Needed 500 times a year: the seal over a 34 mm wide slot in a clean-room slider, through which a carriage travels 205 mm, its middle starting 121 mm from the slider's front end. The seal stays still and the carriage lifts it locally. Magnets at 20.2 mm each side of the slot's middle hold it down, in a recess 47.4 mm wide and 0.1 mm deep. Clamps fix it at 11.5 and 435.5 mm from the slider's front end, each with two M4 screws 26 mm apart; nothing may reach beyond 448 mm. Inside the carriage, 8 mm rollers press it down at 69 mm each side of the carriage's middle, and others at 40 mm lift it by 9.1 mm. Every stroke bends it up and down again. It must shed no particles.

The seal must be magnetic, rustproof and springy. Hard-rolled 301 is all three, while soft 301 would hardly be drawn to the magnets.

The foil is 0.1 mm thick, level with its recess. In the carriage it bends to a radius of about 20 mm, so its stress is 193,000 × 0.1 / 40.1 = 480 MPa. That is elastic for hard 301; foil twice as thick would see twice the stress. Life under repeated bending has to be tested.

A width of 45 mm covers the slot by 5.5 mm on each side, and so covers the magnets. The strip is laser cut flat, with two 4.5 mm holes at each end. Its edges and holes are then deburred, since burrs would break off as particles and start cracks where the foil bends. Fitted, it spans 447 mm. The hump takes up 3.7 mm more, so the blank is about 451 mm long. The hump is never formed: the rollers bend it in, and it travels with the carriage.

The part in build123d (millimetres):

```python
"""Y strip."""

import math
from collections import namedtuple
from build123d import *

REAR = (1, 0, 0)
RIGHT = (0, 1, 0)
DOWN = (0, 0, -1)
UP = (0, 0, 1)
SIDES = (-1, 1)
PITCH = {2.5: 0.45, 3: 0.5, 4: 0.7, 5: 0.8, 6: 1}
LEAD_IN = 0.4
HEIGHT = 50
STRIP_W, STRIP_T = 45, 0.1
STRIP_Z = HEIGHT - STRIP_T
CLAMP_L = 23
CLAMP_SCREW_Y = 13
ROLLER_D = 8
CREST_Z = 55
PRESS_X = 69
STRIP_BEND_R, STRIP_BEND = 20, 28
STRIP_RISE = CREST_Z + ROLLER_D / 2 - STRIP_Z
REAR_CLAMP_X = -96.5
Slider = namedtuple("Slider", "name length carriage middle_screw port range frame")
Y_BACK = 101
Y_FRONT = -468
Y_HEIGHT = 135
Y = Slider("Y", 532, 121, 266, 221, (0, 205), Plane((Y_BACK, Y_FRONT, Y_HEIGHT), x_dir=RIGHT, z_dir=REAR))
Holes = namedtuple("Holes", "name kind d depth into points pitch", defaults=(None,))


def at(point, direction=UP):
    """The place at a point whose z axis has that direction."""
    return Plane(point, z_dir=direction).location


def pilot(holes):
    """Diameter and depth of the tap drill."""
    pitch = holes.pitch or PITCH[holes.d]
    return round((holes.d - pitch) * 20) / 20, holes.depth + 2.5 * pitch


def drill(*groups):
    """Kinds: drill, flat (a counterbore), sink (90 degrees), tap, and ream or bore, which have a lead-in."""
    for h in groups:
        profile = [(h.d, 0), (h.d, h.depth)]
        if h.kind == "tap":
            profile += [(pilot(h)[0], h.depth), pilot(h)]
        elif h.kind in ("ream", "bore"):
            profile = [(h.d + 2 * LEAD_IN, 0), (h.d, LEAD_IN), (h.d, h.depth)]
        elif h.kind == "sink":
            profile = [(h.d, 0), (h.d - 2 * h.depth, h.depth)]
        tool = Solid.revolve(Face(Wire.make_polygon([(0, 0, 0), *[(d / 2, 0, z) for d, z in profile], (0, 0, profile[-1][1])])), 360, Axis.Z)
        add([at(p, h.into) * tool for p in h.points], mode=Mode.SUBTRACT)


def bent(start, heading, steps, t):
    """The section of a sheet whose right-hand face runs from start: a step is a length, or (angle, inner radius)."""
    here, way, faces = Vector(*start), Vector(1, 0).rotate(Axis.Z, heading), ([], [])
    for step in steps:
        left = way.rotate(Axis.Z, 90)
        if isinstance(step, tuple):
            angle, r = step
            centre = here + left * (r + t if angle > 0 else -r)
            for edges, p in zip(faces, (here, here + left * t)):
                edges.append(Edge.make_three_point_arc(*[centre + (p - centre).rotate(Axis.Z, angle * f) for f in (0, 0.5, 1)]))
            here, way = centre + (here - centre).rotate(Axis.Z, angle), way.rotate(Axis.Z, angle)
        else:
            for edges, p in zip(faces, (here, here + left * t)):
                edges.append(Edge.make_line(p, p + way * step))
            here += way * step
    ends = [Edge.make_line(faces[0][k] @ f, faces[1][k] @ f) for k, f in ((0, 0), (-1, 1))]
    return Face(Wire(faces[0] + faces[1] + ends))


def clamp_places(s):
    return (CLAMP_L / 2, s.length + REAR_CLAMP_X)


def strip_steps(s):
    """Flat on the magnets, up over the crest rollers and down again. The hump is elastic and runs with the carriage."""
    turn, sweep = math.radians(STRIP_BEND), 2 * STRIP_BEND_R + STRIP_T
    slope = (STRIP_RISE - sweep * (1 - math.cos(turn))) / math.sin(turn)
    crest = 2 * (PRESS_X - sweep * math.sin(turn) - slope * math.cos(turn))
    up, down = (STRIP_BEND, STRIP_BEND_R), (-STRIP_BEND, STRIP_BEND_R)
    return [s.carriage - PRESS_X, up, slope, down, crest, down, slope, up, clamp_places(s)[1] + CLAMP_L / 2 - s.carriage - PRESS_X]


s = Y

with BuildPart() as strip:
    extrude(Plane.XZ * bent((0, 0), 0, strip_steps(s), STRIP_T), STRIP_W / 2, both=True)
    drill(Holes("clamp screws", "drill", 4.5, 1, DOWN, [(x, side * CLAMP_SCREW_Y, STRIP_T) for x in clamp_places(s) for side in SIDES]))

result = strip.part
```
